A flight controller must be shielded from rotor vibration, or its motion sensor is misled. Four soft mounts carry it, one on each M2 screw.

- The mounts grip the speed controller's board, to which the flight controller is soldered. This board is 1 mm thick, with a 3 mm hole in an ear 6.4 mm wide.
- Each screw has a nut below and a nut above, with faces 4.9 mm apart. The board's underside lies 2.1 mm above the lower nut.
- The two boards and their parts weigh about 8 g. In a crash at 5 m/s they may sink 1.5 mm.
- The rotors turn about 240 times a second in a hover, and 550 times at full throttle.
- The mount must not rattle or work loose, and must go into the board by hand.
- It works outdoors, summer and winter. 40,000 a year.

Silicone stays soft in the cold, and stretches enough to push a 5 mm rim through the 3 mm hole. I mould it as a grooved bush. The mould opens sideways to free the groove, and a pin forms the 2 mm bore.

The groove is 1 mm wide and 3 mm across, so it fills the board's hole and keeps metal off the edge. The rims overlap the board by 1 mm all round and stay inside the ear.

As moulded the bush is 5.4 mm tall. The nuts close it to 4.9 mm, 0.25 mm from each end, so it is always under load and can't rattle. The foot is the taller end, because the board sinks that way in a crash. A stop from 5 m/s puts ½ × 8 g × 25 = 0.1 J into the four mounts; whether they take it within 1.5 mm is to be tested.

The mounts don't shield the sensor from the shake of each rotor's turning. Even in soft silicone, 30 Shore A at about 1.2 MPa, each has a stiffness of about 1.2 × 12.6 mm² × (1/2.1 + 1/1.8) = 15.6 N/mm, so 8 g on four of them swings at about 440 Hz. They weaken only what lies above 1.4 times that, about 620 Hz: the beat of the three blades, from 720 Hz up, but not the turning speed of 240 to 550 Hz. That they magnify, by 1 / (1 − (240/440)²) = 1.4 times in a hover and most of all near 440 Hz. Softer mounts are no cure. To weaken 240 Hz they must swing below 240 / 1.4 = 170 Hz, and a stop from 5 m/s would then sink them by 5 / (2π × 170) = 4.7 mm, more than the foot's whole height. Even these may be too soft for the crash. Once the board has sunk 0.25 mm the heads go slack, and the four feet alone, at 1.2 × 12.6 / 2.1 = 7.2 N/mm each, take up 0.1 J in √(2 × 0.1 J / 28.8 N/mm) = 2.6 mm. The nuts have already taken 0.25 mm of that, so the board would sink about 2.4 mm, over the 1.5 mm allowed. Only the silicone's stiffening as it is squeezed can keep it within 1.5 mm, and that is what the test must show.

So I have asked the flight controller's designer for a software filter on each rotor's turning speed, which follows it from 240 to 550 Hz. The speed controller reads that speed from the motor's idle phase, and must report it. The craft must not fly until the filter is set. No filter can mend a reading that goes beyond the sensor's range, so the shake near 440 Hz is first to be measured with the craft held down.

The part in CadQuery (millimetres):

```python
"""Board damper. As moulded: the nut squeezes foot and head."""

import cadquery as cq

M2 = 2
DAMPER_D, DAMPER_WAIST, DAMPER_FOOT, DAMPER_HEAD, DAMPER_SQUEEZE = 5, 3, 2.1, 1.8, 0.25
ESC_T = 1

neck, waist, rim = DAMPER_FOOT + ESC_T, DAMPER_WAIST / 2, DAMPER_D / 2
low, top = -DAMPER_SQUEEZE, neck + DAMPER_HEAD + DAMPER_SQUEEZE
section = [(M2 / 2, low), (rim, low), (rim, DAMPER_FOOT), (waist, DAMPER_FOOT), (waist, neck), (rim, neck), (rim, top), (M2 / 2, top)]
damper = cq.Workplane("XZ").polyline(section).close().revolve(360, (0, 0, 0), (0, 1, 0))

# outer rims of the two end faces, then the rims beside the waist
damper = damper.faces("<Z or >Z").edges(cq.selectors.RadiusNthSelector(-1)).fillet(0.6)
damper = damper.faces("|Z").edges(cq.selectors.RadiusNthSelector(-1)).fillet(0.3)

result = damper
```
